The front end of a servo motor bolts to the customer's machine and carries the drive-end bearing. Datum: mounting face z = 0, z running into the motor.
- Machine: 130 mm square, spigot 110 h7, 5 high; four 9 mm holes on 145, at 45°.
- Motor body, face at z = 12: bore 120, sealed with 1.5 mm O-ring cord. Four M5 screws from the front on 138, at 32.5° and every 90°, heads (8.5 x 5) below the mounting face.
- Bearing 62 x 16 from z = 8, bonded, held by a 62 x 2 bore circlip.
- Shaft seal 42 x 6 from z = -1.5; in front of it a pressed guard ring, 43 x 2.5.
- Keep clear: coil ends from z = 19.5, radius 39 to 58; rotor from z = 31; the shaft's circlip at z = 6.5 to 8, which goes on from the front and is 40 mm across its lugs when spread over the shaft.
- Loads: 1,030 N radial and 433 N axial at the bearing; 28.65 N m.
- Dust and water jets, IP65; 10,000 a year.

Ribs, pockets and a deep bearing boss at 10,000 a year call for a die casting, in A380. Spigot, register, seal seat and bearing seat are then turned.

The bearing boss is 71 mm across. That leaves 4.5 mm of wall round the bearing and, with the boss's draft, about 3 mm to the coil ends. It stops at z = 30, 1 mm before the rotor.

A solid disc this thick would cast badly. Six pockets in front, between ribs 5 mm wide, and an annular room behind leave a 4 mm web between them. Six more ribs stiffen that web from the rear, and further pockets core the flange's corners.

The screws sit in pockets 6 mm deep, so their 5 mm heads stay 1 mm under the mounting face. The pockets open to the edge, which lets the die form them simply. A groove 0.3 mm deep in the bearing seat holds retaining compound, and the 120 mm register carries the O-ring groove.

The model, in build123d:

```python
"""Front shield."""

import math
from build123d import *

FLANGE, FLANGE_T, FLANGE_R = 130, 12, 14
MOUNT_PCD, MOUNT_HOLE = 145, 9
SPIGOT_D, SPIGOT_H, SPIGOT_FIT = 110, 5, 0.02
RECESS_D, RECESS_Z, HUB_D = 98.5, -4, 53
RIBS, RIB_W, POCKET_Z, POCKET_R, RIB_R = 6, 5, 2, 1.5, 0.6
TIE_PCD = 138
TIE_ANGLE = 32.5
TIE_POCKET_W = 13
TIE_POCKET_R = 1.2
TIE_SEAT_Z = 6
RING_D = 43
RING_L = 2.5
DRAFT = 1.5
CORE_DRAFT = 3
WEB = 4
LEAD_IN = 0.5
CLEAR = {3: 3.4, 4: 4.5, 5: 5.5}  # clearance holes
WAIST_D = 129
CORE_RIM, CORE_R, CORE_FLOOR = 2.5, 1, 4.5  # pockets that core the flange's thick corners
FRONT_CORES = (10, (28, 41.5))
INNER_SLOT = (39, 45)
OUTER_SLOT = (-65, 65)
OUTER_SLOT_W = 3
FRONT_BORE = 120
REGISTER_L, REGISTER_WALL, REGISTER_FIT = 5, 3, 0.04
GROOVE_W = 2
GROOVE_DEPTH = 1.2
FRONT_BEARING, FRONT_BEARING_Z = (30, 62, 16), 8  # 6206
FRONT_BOSS_D, FRONT_BOSS_Z, THROAT_D, RELIEF_D, RELIEF = 71, 30, 40.5, 53, 1
GLUE_GROOVE = 0.3  # the bearing's outer ring is bonded in its seat
INNER_RIB_W = 3
INNER_RIB_H = 7
SEAL_OD = 42
SEAL_W = 6
SEAL_Z = RECESS_Z + RING_L
BORE_CLIP = dict(groove=65, t=2, slot=2.15, lug=7.3, b=5.5, hole=2.5, gap=8.1)  # DIN 472, 62 x 2
LIGHT_FIT = 0.02


def lean(height, draft):
    """How far a drafted wall leans over its height."""
    return height * math.tan(math.radians(draft))


def polar(radius, angle):
    return radius * math.cos(math.radians(angle)), radius * math.sin(math.radians(angle))


def ring_of(pcd, count, start=0):
    return [polar(pcd / 2, start + 360 / count * k) for k in range(count)]


MOUNT_HOLES = ring_of(MOUNT_PCD, 4, 45)
TIE_HOLES = ring_of(TIE_PCD, 4, TIE_ANGLE)


def outline(points, plane=Plane.XY):
    """A polygon; a third number rounds that corner."""
    with BuildSketch() as sketch:
        with BuildLine():
            Polyline(*[p[:2] for p in points], close=True)
        make_face()
        for x, y, radius in (p for p in points if len(p) == 3):
            fillet(sketch.vertices().sort_by_distance((x, y, 0))[0], radius)
    return plane * sketch.sketch


def section(points):
    """Half a section of (radius, z) points, to revolve about z."""
    return outline(points, Plane.XZ)


def tube(outside, bore, start, end, edge=0):
    """The section of a plain ring, with chamfers of that size."""
    r, big = bore / 2, outside / 2
    if not edge:
        return section([(r, start), (big, start), (big, end), (r, end)])
    return section([(r, start + edge), (r + edge, start), (big - edge, start), (big, start + edge), (big, end - edge), (big - edge, end), (r + edge, end), (r, end - edge)])


def register(bore, root, way):
    """The outside of a register from its root to its tip: land, O-ring groove, land, lead-in."""
    r, floor, land = (bore - REGISTER_FIT) / 2, bore / 2 - GROOVE_DEPTH, (REGISTER_L - GROOVE_W) / 2
    steps = [(r, 0), (r, land), (floor, land), (floor, land + GROOVE_W), (r, land + GROOVE_W), (r, REGISTER_L - LEAD_IN), (r - LEAD_IN, REGISTER_L)]
    return [(x, root + way * z) for x, z in steps]


def corner_cores(z, bore, start, reaches):
    """The pockets that core a shield outside its register: on each side one toward the tie screw and one away from it, as far as they reach."""
    with BuildSketch() as side:
        for way, reach in zip((1, -1), reaches):
            with Locations((FLANGE / 2 - CORE_RIM, way * (start + reach) / 2)):
                Rectangle(FLANGE / 2, reach - start, align=(Align.MAX, Align.CENTER))
        Circle(bore / 2 + 1, mode=Mode.SUBTRACT)
        fillet(side.vertices(), CORE_R)
    with BuildSketch(Plane.XY.offset(z)) as sketch:
        with PolarLocations(0, 4):
            add(side.sketch)
    return sketch.sketch


def flange_cores():
    """The corner pockets, and a curved slot on either side of each mounting hole's boss."""
    with BuildSketch(Plane.XY.offset(FLANGE_T)) as sketch:
        with PolarLocations(0, 4):
            SlotArc(Edge.make_circle(WAIST_D / 2 - 1.5, Plane.XY, *INNER_SLOT), WEB)
        with PolarLocations(MOUNT_PCD / 2, 4, 45):
            SlotArc(Edge.make_circle(MOUNT_HOLE + 0.5, Plane.XY, *OUTER_SLOT), OUTER_SLOT_W)
    return sketch.sketch + corner_cores(FLANGE_T, FRONT_BORE, *FRONT_CORES)


def spokes(inner, outer, count, start, z):
    """The roots of a ring of inner ribs."""
    with BuildSketch(Plane.XY.offset(z)) as sketch:
        with PolarLocations((inner + outer) / 2, count, start):
            Rectangle(outer - inner, INNER_RIB_W + 1)
    return sketch.sketch


def seal_bore():
    """From the front: the seal ring's seat, the seal's lead-in, its seat and its shoulder."""
    ring, seal, back = RING_D / 2, SEAL_OD / 2, SEAL_Z + SEAL_W
    return [(ring + 0.3, RECESS_Z), (ring, RECESS_Z + 0.3), (ring, SEAL_Z), (seal, SEAL_Z + 2 * LEAD_IN), (seal, back), (THROAT_D / 2, back)]


def front_bore():
    """From the throat: the relief for the inner ring, the bearing's shoulder, its seat and the lead-in."""
    seat = (FRONT_BEARING[1] + LIGHT_FIT) / 2
    return [(THROAT_D / 2, FRONT_BEARING_Z - RELIEF), (RELIEF_D / 2, FRONT_BEARING_Z - RELIEF), (RELIEF_D / 2, FRONT_BEARING_Z), (seat, FRONT_BEARING_Z),
            (seat, FRONT_BOSS_Z - LEAD_IN), (seat + LEAD_IN, FRONT_BOSS_Z)]


def front_grooves():
    """The glue's and the circlip's groove in the bearing's seat: diameter, start, end."""
    middle, clip_z = FRONT_BEARING_Z + FRONT_BEARING[2] / 2, FRONT_BEARING_Z + FRONT_BEARING[2]
    return [(FRONT_BEARING[1] + 2 * GLUE_GROOVE, middle - GROOVE_W / 2, middle + GROOVE_W / 2), (BORE_CLIP["groove"], clip_z, clip_z + BORE_CLIP["slot"])]


def rib_pocket():
    """One of the six pockets between the ribs, at its mouth."""
    with BuildSketch(Plane.XY.offset(RECESS_Z)) as sketch:
        Circle(RECESS_D / 2 - RIB_R - 0.1)
        Circle(HUB_D / 2, mode=Mode.SUBTRACT)
        with PolarLocations(RECESS_D / 4, RIBS, 90):
            Rectangle(RECESS_D / 2, RIB_W, mode=Mode.SUBTRACT)
        fillet(sketch.vertices(), POCKET_R + 0.5)
    return sketch.sketch.faces().sort_by(Axis.X)[-1]


spigot, room, floor = (SPIGOT_D - SPIGOT_FIT) / 2, FRONT_BORE / 2 - REGISTER_WALL, POCKET_Z + WEB
tip, boss = FLANGE_T + REGISTER_L, FRONT_BOSS_D / 2
with BuildPart() as pocket:
    extrude(rib_pocket(), POCKET_Z - RECESS_Z, dir=(0, 0, 1), taper=CORE_DRAFT)
    fillet(pocket.edges().group_by(Axis.Z)[-1], 1)
with BuildPart() as shield:
    with BuildSketch(Plane.XY.offset(FLANGE_T)):
        RectangleRounded(FLANGE, FLANGE, FLANGE_R)
    extrude(amount=-FLANGE_T, taper=DRAFT)
    revolve(section([(0, RECESS_Z), (RECESS_D / 2, RECESS_Z), (RECESS_D / 2 + 0.3, -SPIGOT_H), (spigot - LEAD_IN, -SPIGOT_H), (spigot, LEAD_IN - SPIGOT_H), (spigot, 0), (0, 0)]), Axis.Z)
    # register and bearing boss, with the room for the coil ends between them
    revolve(section([(0, FLANGE_T), *register(FRONT_BORE, FLANGE_T, 1), (boss, tip), (boss, FRONT_BOSS_Z), (0, FRONT_BOSS_Z)]), Axis.Z)
    revolve(section([(boss, FRONT_BOSS_Z), (boss + lean(FRONT_BOSS_Z - floor, CORE_DRAFT), floor, 2), (room - lean(tip - floor, CORE_DRAFT), floor, 2), (room, tip), (room, FRONT_BOSS_Z)]), Axis.Z, mode=Mode.SUBTRACT)
    revolve(section([(0, floor), (boss + lean(FRONT_BOSS_Z - floor, CORE_DRAFT), floor), (boss, FRONT_BOSS_Z), (0, FRONT_BOSS_Z)]), Axis.Z)
    extrude(spokes(boss - 1, room + 1, RIBS, 90, floor), INNER_RIB_H, taper=CORE_DRAFT)
    revolve(section([(0, RECESS_Z), *seal_bore(), *front_bore(), (0, FRONT_BOSS_Z)]), Axis.Z, mode=Mode.SUBTRACT)
    for d, start, end in front_grooves():
        revolve(tube(d, THROAT_D, start, end), Axis.Z, mode=Mode.SUBTRACT)
    with PolarLocations(0, RIBS):
        add(pocket.part, mode=Mode.SUBTRACT)
    fillet(shield.edges(Select.LAST).filter_by_position(Axis.Z, RECESS_Z - 0.01, RECESS_Z + 0.01), RIB_R)  # the blends along ribs and hub
    # the tie screws' pockets open to the edge
    with BuildSketch():
        with PolarLocations(0, 4):
            with Locations((TIE_HOLES[0][0] + TIE_POCKET_W / 2, TIE_HOLES[0][1])):
                SlotCenterToCenter(TIE_POCKET_W, TIE_POCKET_W)
    extrude(amount=TIE_SEAT_Z, taper=CORE_DRAFT, mode=Mode.SUBTRACT)
    mouths = shield.edges(Select.LAST).filter_by(Axis.Z, tolerance=2 * CORE_DRAFT).sort_by(lambda edge: max(abs(edge.center().X), abs(edge.center().Y)))
    fillet(mouths[-2 * len(TIE_HOLES):], TIE_POCKET_R)
    extrude(flange_cores(), CORE_FLOOR - FLANGE_T, taper=CORE_DRAFT, mode=Mode.SUBTRACT)
    with Locations(*TIE_HOLES):
        Hole(CLEAR[5] / 2)
    with Locations(Rot(X=180)):
        with Locations(*MOUNT_HOLES):
            CounterSinkHole(MOUNT_HOLE / 2, MOUNT_HOLE / 2 + LEAD_IN, FLANGE_T, 90)

result = shield.part
```
